Fourteen magnets line the inside of a drone motor's rotor, and this ring holds them against spin at up to 8,820 rpm on a full 25.2 V battery and closes their magnetic circuit. The magnets are 38.36 mm across outside, 0.76 g each, and stand from 7 to 18 mm above the motor's mounting face; each sends about 1.1 T through an inner face 6.2 mm wide and 11 mm high. A lid with a 38.36 mm spigot sits on top, its shoulder at 21 mm; the fixed flange below ends at 4 mm, the pod's opening round the rotor is 43.4 mm at its narrowest, and 4,000 rings are needed a year.

The ring must carry flux, so it is steel. Mild S235 does this well and turns easily from tube. Paint keeps off rust. The bore is masked, since 0.02 mm of paint would fill the room for glue there; a film of the glue guards it instead.

The wall is set by the flux. Half of each magnet's flux turns each way: 1.1 × 3.1 × 11 / (1.7 × 15.5) gives about 1.4 T in a 1.7 mm wall if the full height shares it, and somewhat more beside the magnets. A 1.2 mm wall would reach 2 T and saturate. The outside becomes 41.8 mm, which leaves 0.8 mm to the pod.

The bore is 38.4 mm, 0.04 mm over magnets and spigot, for glue. At 8,820 rpm each magnet pushes outward with about 12 N. The ring takes that directly, without relying on the glue.

The ring runs from 5.5 to 21 mm, so it meets the lid's shoulder and clears the flange by 1.5 mm. A 0.3 mm chamfer at the top leads the lid in.

CAD program (FreeCAD, mm):

```python
"""Flux ring."""

import FreeCAD as App
import Part
from FreeCAD import Vector

MOTOR_D = 41.8
RING_BORE, RING_Z, CAP_Z = 38.4, 5.5, 21  # the flux ring runs from RING_Z up to the cap's shoulder; its wall keeps the iron under 1.7 T
EDGE_BREAK = 0.3

base = Vector(0, 0, RING_Z)
ring = Part.makeCylinder(MOTOR_D / 2, CAP_Z - RING_Z, base)
ring = ring.cut(Part.makeCylinder(RING_BORE / 2, CAP_Z - RING_Z, base))

bore_edge = [
    e for e in ring.Edges
    if isinstance(e.Curve, Part.Circle)
    and abs(e.Curve.Radius - RING_BORE / 2) < 1e-4
    and abs(e.Curve.Center.z - CAP_Z) < 1e-4
]
ring = ring.makeChamfer(EDGE_BREAK, bore_edge)  # lead-in for the cap

result = ring
Part.show(result)
```
